Inside a rover's turret a laser scanner sweeps a vertical plane through a slot in the hood, and this part must cover that slot with something the beam can pass, flush with the hood and quick to renew on site when spray foam has fouled it. With x rearward from the turret's axis, y to the right and z up from the ground, the slot is 9 mm wide, centred at y = -22, and runs from x = -18 along the roof at z = 251, over a bevel from (x 61.5, z 251) to (68.5, 241), and down the flat back to z = 202. The hood's wall is 3 mm thick, the scanner's centre is at (31, 220), and 40 hoods are built each year.

Since foam will ruin this window sooner or later, it is made as a cheap strip that can be peeled off and replaced. Clear polycarbonate sheet is cut into straight strips on a guillotine, since a laser would brown and char its edges, and each strip is then bent hot over a form. It takes the two bends without cracking and needs no mould.

One strip follows roof, bevel and back, so no joint crosses the beam. The bends turn it by 55° and 35°, both with an outer radius of 6 mm.

The strip is 14 mm wide, which laps the slot by 2.5 mm on each side, and it runs 2.5 mm past both ends. That border takes transfer tape and stays out of the beam. At 1 mm thick it can be sunk flush and still leave 2 mm of the hood's wall beneath the border.

The part in CadQuery (millimetres):

```python
"""Laser window. A clear strip on transfer tape, flush in the hood; it is peeled off and renewed when foam has fouled it."""

import cadquery as cq

TURRET_R = 78.5
TURRET_FLAT = 68.5
BAND_Z = (179, 185)
HOOD_TOP = 251
HOOD_EAVE = 241
HOOD_CHAMFER = 7
SLOT_X, SLOT_Y, SLOT_W, SLOT_Z = -18, -22, 9, 202
PANE_T = 1
PANE_LAP = 2.5
HOOD_FILLET = 6

view = [
    (-TURRET_R, BAND_Z[0]),
    (TURRET_FLAT, BAND_Z[0]),
    (TURRET_FLAT, HOOD_EAVE),
    (TURRET_FLAT - HOOD_CHAMFER, HOOD_TOP),
    (-TURRET_R, HOOD_TOP),
]
width = SLOT_W + 2 * PANE_LAP
x0, y0, z0 = SLOT_X - PANE_LAP, SLOT_Y - width / 2, SLOT_Z - PANE_LAP

hood = (
    cq.Workplane("XZ", origin=(0, y0 + width, 0))
    .polyline(view)
    .close()
    .extrude(width)
    .edges("|Y and (not <X) and (not <Z)")
    .fillet(HOOD_FILLET)
    .faces("<Y or >Y")
    .shell(-PANE_T)
)
window = cq.Workplane("XY", origin=(x0, y0, z0)).box(
    TURRET_R - x0, width, HOOD_TOP + 5 - z0, centered=False
)

result = hood.intersect(window)
```
